- Hollow motor shaft of a robot joint: turns at 3,000 rpm, drives a strain-wave gear.
- Datum: front face of the motor bearing, on the axis; z toward the gear.
- Motor bearing 6805 (25 × 37 × 7), z = 0 to −7; it alone locates the shaft. A fixed retainer, 35 mm bore, lies at z = 0 to 1.5.
- Fitted from the rear: motor rotor, 24 mm bore, −7 to −47.5; brake disc hub, 23 mm bore, −54 to −68, with a flat 10.7 mm from the axis, −55.3 to −67.7; magnet ring, 22 mm bore, −68.5 to −70.
- Fitted from the front: wave generator, 32 mm bore, 2.5 to 12, with a flat 15.5 mm from the axis, 3.8 to 11.6.
- Inside the front end: two 6803 bearings, 26 mm outside, z = 2 to 12.
- A 17 mm shaft turns inside.
- Motor rotor, wave generator, brake disc hub and magnet ring are bonded on with retaining compound.
- Torque: motor 2.7 Nm peak, brake 3.6 Nm.
- 400 a year.

Order of assembly shapes this shaft. From the bearing rearward the seats step down through 25, 24, 23 and 22 mm, so each piece slides over the smaller seats and stops at its own.

At the front, a 32 mm nose carries the wave generator outside and the two small bearings inside, in a pocket 10 mm deep. A 34.2 mm collar stops the wave generator and turns inside the fixed retainer with 0.4 mm a side. A smaller step behind it bears on the motor bearing.

It is turned and bored from 42CrMo4 bar, and two flats are milled, for the gear and the brake. The motor rotor has no flat: retaining compound carries its 2.7 Nm, at only 2 × 2,700 / (π × 24² × 40) = 0.07 MPa. The 18 mm bore clears the inner shaft by 0.5 mm. Steel keeps the thin walls stiff: 3 mm under the rotor and 1.7 mm at the brake's flat. Stress is low. On the full round brake seat, 3.6 Nm gives 3,600 × 11.5 / 17,000 = 2.4 MPa.

The model, in build123d:

```python
"""Rotor shaft 25. The brief's datum, the front face of the motor bearing, lies at z = -34 here."""

from dataclasses import dataclass
from build123d import *

@dataclass(frozen=True)
class Size:
    """One size of joint cartridge. z = 0 is the inner face of the output bearing, +z the way to the output."""
    n: int  # frame size of the strain-wave set
    barrel: float  # outside of the housing
    ring: tuple  # crossed roller bearing: outside, race, width
    ring_screws: tuple  # through the outer ring: circle, thread, length into the housing, length into the gear case
    case: float  # outside of the gear case, and its seat in the housing
    cup: tuple  # flexspline: outside, length, boss, thickness of the boss
    cup_screws: tuple  # circle, thread, length, count
    spline: tuple  # circular spline: outside, width
    spline_screws: tuple  # circle, thread, length, count, grip in the stator support
    flange: tuple  # output flange: outside, thickness, spigot
    link_screws: tuple  # circle, thread, length, count, web of the link
    shaft: tuple  # output shaft: pilot, tube, bore
    nose: float  # seat of the wave generator on the rotor shaft
    small: tuple  # bearings in the nose: number, outside, width
    main: tuple  # bearing in the stator support: number, bore, outside, width
    stator: tuple  # outside, bore, length over the windings, stack
    brake: tuple  # length, thread of its screws, torque in N m
    rating: tuple  # motor in W; continuous and peak torque at the joint in N m

    @property
    def mouth(self):
        """Where the circular spline meets the stator support."""
        return -self.cup[1]

    @property
    def tip(self):
        """End of the rotor shaft's nose."""
        return self.mouth + 2 * self.small[2]

    @property
    def bearing(self):
        """Rear face of the bearing in the stator support."""
        return self.mouth - 2 - self.main[3]

    @property
    def clamp(self):
        """Front face of that bearing, on which the retainer lies."""
        return self.bearing + self.main[3]

    @property
    def windings(self):
        """Front of the stator."""
        return self.bearing - 3

    @property
    def rear(self):
        """Rear face of the stator support."""
        return self.windings - self.stator[2] - 1

    @property
    def back(self):
        """Rear face of the brake."""
        return self.rear - self.brake[0]

    @property
    def tail(self):
        """Bore of the magnet ring on the output shaft."""
        return round(self.shaft[1] - 0.2, 1)

    @property
    def face(self):
        """The face that a link is bolted to."""
        return self.ring[2] + self.flange[1]

    @property
    def web(self):
        """Where the heads of the link's screws bear."""
        return self.face + self.link_screws[4]


LARGE = Size(25, 134, (110, 82, 16), (100, 5, 30, 20), 90, (62, 32, 40, 6), (30, 6, 16, 8), (85, 10), (75, 4, 30, 16, 6), (76, 6, 30),
             (62, 6, 25, 8, 8), (20, 17, 12), 32, (6803, 26, 5), (6805, 25, 37, 7), (76, 50, 43, 32), (14, 3, 3.6), (600, 140, 204))
SLIP = 0.04
SNUG = 0.01
NOSE_FLAT, BRAKE_FLAT = 0.5, 0.8  # on the rotor shaft: they drive the wave generator and the brake disc
RETAINER_LAP = 1


def outline(points, plane=Plane.XY):
    """A closed outline; a third number rounds that corner."""
    with BuildSketch() as flat:
        Polygon(*[p[:2] for p in points], align=None)
        for p in points:
            if len(p) > 2 and p[2]:
                fillet(flat.vertices().sort_by_distance((*p[:2], 0))[0], p[2])
    return plane * flat.sketch


def slab(x0, x1, y0, y1, r=0, plane=Plane.XY):
    """A rectangle by its sides; r rounds all corners, or (those at y0, those at y1)."""
    low, high = r if isinstance(r, tuple) else (r, r)
    return outline([(x0, y0, low), (x1, y0, low), (x1, y1, high), (x0, y1, high)], plane)


def level(z):
    return Plane.XY.offset(z)


def chamfered(points):
    """The corners of a section (radius, z, chamfer), with the chamfers worked in."""
    out = []
    for k, p in enumerate(points):
        here = Vector(*p[:2])
        ends = [Vector(*q[:2]) for q in (points[k - 1], points[(k + 1) % len(points)])]
        out += [tuple(here + (end - here).normalized() * p[2])[:2] for end in ends] if len(p) > 2 else [p]
    return out


def turned(points):
    return outline(chamfered(points), Plane.XZ)


def rotor_shaft_section(s):
    """From the nose: seats of the wave generator, the bearing, the rotor, the brake disc and the motor's magnet ring."""
    nose, seat, inside, pocket = (s.nose - SLIP) / 2, (s.main[1] + SNUG) / 2, s.shaft[1] / 2 + 0.5, (s.small[1] - SNUG) / 2
    rotor, brake, ring = ((s.main[1] - step - SLIP) / 2 for step in (1, 2, 3))
    collar, step, end = min(s.nose / 2 + 1.5, s.main[2] / 2 - RETAINER_LAP - 0.4), s.main[1] / 2 + 1.2, s.back - 2
    return [(pocket, s.tip, 0.3), (nose, s.tip, 0.3), (nose, s.mouth + 0.5), (collar, s.mouth + 0.5), (collar, s.mouth - 1.5), (step, s.mouth - 1.5),
            (step, s.clamp), (seat, s.clamp), (seat, s.bearing + 0.2, 0.2), (rotor, s.bearing + 0.2), (rotor, s.rear, 0.2), (brake, s.rear),
            (brake, s.back - 0.5), (ring, s.back - 0.5), (ring, end, 0.3), (inside, end), (inside, s.mouth - 0.4),
            (pocket - 1.2, s.mouth - 0.4), (pocket - 1.2, s.mouth), (pocket, s.mouth)]


def rotor_flats(s):
    """On the nose and on the brake's seat: distance from the axis, where it begins, and the end that it runs out at."""
    return ((s.nose - SLIP) / 2 - NOSE_FLAT, s.mouth + 1.5, s.tip), ((s.main[1] - 2 - SLIP) / 2 - BRAKE_FLAT, s.rear - 1, s.back - 2)


s = LARGE

with BuildPart() as shaft:
    revolve(turned(rotor_shaft_section(s)), Axis.Z)
    for x, start, end in rotor_flats(s):
        extrude(slab(x, s.nose, -s.nose, s.nose, plane=level(start)), end - start, mode=Mode.SUBTRACT)

result = shaft.part
```
